A clamping ring for vacuum flanges opens on two parallel pins, one in each half, and this piece ties them together. The pins are hardened, 3 mm in diameter, and should stand 13.4 mm apart under the full pull of 2 kN. Each runs through a slot that is 3.2 mm wide at the pin and narrows to 2.8 mm at the half's outer face. The slot's floor lies 4.9 mm from the pin's axis, and each half must swing almost 180 degrees about its pin. The ring is baked at up to 150 °C and used in clean rooms, where rust is not allowed. The yearly need is 50,000.

A flat strip with two holes does this job, so it is pierced and blanked from C45 in one thickness. At 2.5 mm thick it passes the slot's narrow end with 0.3 mm to spare.

The ends are round, with a radius of 4.5 mm. With 0.1 mm of play on the pin they still clear the slot's floor through the swing. The holes are 3.2 mm, which lets the pins turn freely. Their pitch is 13.2 mm, and the play on both pins brings the loaded distance to 13.4 mm.

The weakest section carries 2000/((9 − 3.2) x 2.5) = 138 MPa. The pin presses on the hole at 2000/(3 x 2.5) = 267 MPa, so the link is hardened. Nickel plating keeps off rust. The holes and the 2.9 mm webs beside them are both larger than the thickness, which suits the punches.

The model, in FreeCAD:

```python
"""Hinge link."""

import FreeCAD as App
import Part
from FreeCAD import Vector

LINK_PITCH = 13.2
LINK_T = 2.5
LINK_W = 9
LINK_HOLE = 3.2

x = LINK_PITCH / 2
r = LINK_W / 2
z = -LINK_T / 2

outline = Part.Wire([
    Part.LineSegment(Vector(-x, -r, z), Vector(x, -r, z)).toShape(),
    Part.Arc(Vector(x, -r, z), Vector(x + r, 0, z), Vector(x, r, z)).toShape(),
    Part.LineSegment(Vector(x, r, z), Vector(-x, r, z)).toShape(),
    Part.Arc(Vector(-x, r, z), Vector(-x - r, 0, z), Vector(-x, -r, z)).toShape(),
])
link = Part.Face(outline).extrude(Vector(0, 0, LINK_T))

holes = [
    Part.makeCylinder(LINK_HOLE / 2, LINK_T + 2, Vector(hx, 0, z - 1))
    for hx in (-x, x)
]
link = link.cut(holes)

result = link
Part.show(result)
```
